One post lifts the whole head of a coating machine, held by an arm to one side. We build 20 a year.

Heights are from the post's lower end. There a bronze slider enters with a spigot of 59.94 diameter and 28 long, held by three M6 countersunk screws at height 14, 120 degrees apart. The post slides in a greased bush of 73 bore, which surrounds it from 729 to 803 with the head down and from 429 to 503 with it up. The bush sits in the top of a fixed column bored 77, and the post's lower end travels inside that column. The arm's sleeve, bored 73, holds it from 883 to 1172; its upper part clamps. A plug of 60.07 diameter and 10 long closes the top. A lead screw of 24 diameter runs inside.

The head weighs 1900 N, 400 from the post's axis. Sag matters more than strength.

The moment is 1900 × 0.4 = 760 N m, the same all the way from bush to arm. A tube puts its steel where it resists bending and leaves room for the screw. I turn it from thick-walled C45, 72.9 outside for 0.1 of play in the bush, and 59 inside.

That gives a section modulus of 21,700 mm³ and 35 MPa. With the head up, the post tilts by about 0.0027 rad at the arm, or roughly 1 mm at the head's centre. A thinner wall would add to that.

Both ends are bored to 60, 30 deep below for the spigot and 12 deep above for the plug. Three countersunk holes keep the screw heads out of the column's way. The post is 1273 long and stands 101 above the arm.

The part in build123d (millimetres):

```python
"""Hoist post."""

import functools
from build123d import *

POST_D = 73
POST_TOP = 1746
POST_LOW = 470
STEEL = "stainless steel"
C45 = "steel C45"
CLEAR = {3: 3.4, 4: 4.5, 5: 5.5, 6: 6.6, 8: 9, 10: 11, 12: 13.5}  # clearance holes
ADD, CUT = Mode.ADD, Mode.SUBTRACT
CENTRE = [(0, 0)]


def level(axis, at):
    """The sketch plane square to an axis: (y, z), (x, z) or (x, y) lie in it."""
    return {"x": Plane.YZ.offset(at), "y": Plane.XZ.offset(-at), "z": Plane.XY.offset(at)}[axis]


def push(sketch, start, end, axis="z", mode=ADD, place=None):
    """Extrudes a sketch along an axis from start to end; place turns and shifts the feature."""
    place = place or Location()
    way = Vector(*(float(axis == a) for a in "xyz"))
    extrude(place * level(axis, start).location * sketch, amount=end - start, dir=(place * Pos(way)).position - place.position, mode=mode)


def rod(d, start, end, at=CENTRE, axis="z", mode=ADD, place=None, bore=0):
    with BuildSketch() as sketch:
        with Locations(*at):
            Circle(d / 2)
            if bore:
                Circle(bore / 2, mode=CUT)
    push(sketch.sketch, start, end, axis, mode, place)


def drill(d, start, end, at=CENTRE, axis="z", place=None):
    rod(d, start, end, at, axis, CUT, place)


def turned(*profile, mode=ADD):
    """Revolves an outline of (diameter, z) about z."""
    with BuildSketch(Plane.XZ) as sketch:
        Polygon(*[(d / 2, z) for d, z in profile], align=None)
    revolve(sketch.sketch, Axis.Z, mode=mode)


def countersink(m, face, at=CENTRE, place=None):
    """A 90 degree seat for an ISO 10642 head, sunk down from a face."""
    with Locations(*[(place or Location()) * Pos(x, y, face - 0.31 * m) for x, y in at]):
        Cone(m / 2, 1.12 * m, 0.62 * m, mode=CUT)


PIECES = {}
FRONT = (0, -1, 0)
REAR = (0, 1, 0)
LEFT = (-1, 0, 0)
RIGHT = (1, 0, 0)


def listed(name, entry):
    def enter(make):
        make = functools.cache(make)
        make.piece, PIECES[name] = name, entry
        return make
    return enter


def made(name, material, finish, **more):
    return listed(name, {"folder": name.lower().replace(" ", "_"), "material": material, "finish": finish, **more})


FACING = {FRONT: Rot(90, 0, 0), REAR: Rot(0, 0, 180) * Rot(90, 0, 0), RIGHT: Rot(0, 0, 90) * Rot(90, 0, 0), LEFT: Rot(0, 0, -90) * Rot(90, 0, 0)}


def radial(angle, r, z):
    """A place on a round wall, z outward."""
    return Rot(0, 0, angle) * Pos(0, -r, z) * FACING[FRONT]


POST_BORE = 59
POST_SEAT = 60
SLIDER_SPIGOT = 28
POST_SCREWS = [radial(angle, POST_D / 2, SLIDER_SPIGOT / 2) for angle in (0, 120, 240)]
POST_L = POST_TOP - 3 - POST_LOW


@made("Hoist post", C45, STEEL)
def make_hoist_post():
    d, socket = POST_D - 0.1, SLIDER_SPIGOT + 2
    with BuildPart() as p:
        turned((POST_SEAT, 0), (d, 0), (d, POST_L), (POST_SEAT, POST_L), (POST_SEAT, POST_L - 12), (POST_BORE, POST_L - 12), (POST_BORE, socket), (POST_SEAT, socket))
        for place in POST_SCREWS:
            drill(CLEAR[6], -8, 0, place=place)
            countersink(6, 0, place=place)
    return p.part


result = make_hoist_post()
```
